The lower pivot of a freezer door is to be carried by a part fixed under the cabinet, 20 mm above the ground, 2,000 a year. Taking x inward from the cabinet's right side and y back from the door's face, an upright 8 mm pin stands at (11.5, 12), and the cabinet, which begins at y = 50, offers an M8 foot with lock nut at (17.5, 70) and M5 threads at (17.5, 87) and (17.5, 101). The door weighs 7 kg and rests on the part round the pin, on a collar 16 across; a pull at one end of the iced door's handle adds up to 150 N along y, acting about 20 mm above the part, and the floor below may be mopped.

The door hangs in front of the cabinet, so this is a cantilever from the foot's nut, 58 from the pin. A plate 28 wide and 4.76 thick is weakest through the 9 mm foot hole, where 19 mm remains and the section modulus is 72 mm³. Weight gives 70 × 58 / 72 = 56 MPa and the pull, taken to the plate's middle, 150 × 22.4 / 72 = 47 MPa, well inside S355. The tip sinks about 0.1 mm under the door's weight, which matters more for the door's gaps.

The plate is 108 long, enough to take the foot and both M5 screws in one row, so the foot's lock nut clamps the hinge as well. It is laser cut with 3 mm corners. The pin's seat is drilled and reamed to 8, because a laser-cut hole is not true enough for a press fit; the pin is then welded in and both are zinc plated together.

The model, in CadQuery:

```python
"""Bottom hinge. Here x runs to the right from the cabinet's middle, so the cabinet's right side is at x = HALF; y is from the door's face, and z = 0 is the plate's underside."""

import cadquery as cq

HINGE_T = 4.76
HALF = 297.5
FOOT_X = 280
FOOT_Y = (70, 530)
PIVOT_X = 286
PIVOT_Y = 12
PIN_D = 8
HINGE_W, HINGE_L, HINGE_SCREWS = 28, 108, (87, 101)
CLEAR = {3: 3.4, 4: 4.5, 5: 5.5, 6: 6.6, 8: 9}


def holes(d, points):
    return cq.Workplane("XY").pushPoints(points).circle(d / 2).extrude(HINGE_T)


result = (
    cq.Workplane("XY")
    .box(HINGE_W, HINGE_L, HINGE_T, centered=False)
    .translate((HALF - HINGE_W, 0, 0))
    .edges("|Z")
    .fillet(3)
    .cut(holes(PIN_D, [(PIVOT_X, PIVOT_Y)]))
    .cut(holes(CLEAR[8], [(FOOT_X, FOOT_Y[0])]))
    .cut(holes(CLEAR[5], [(FOOT_X, y) for y in HINGE_SCREWS]))
)
```
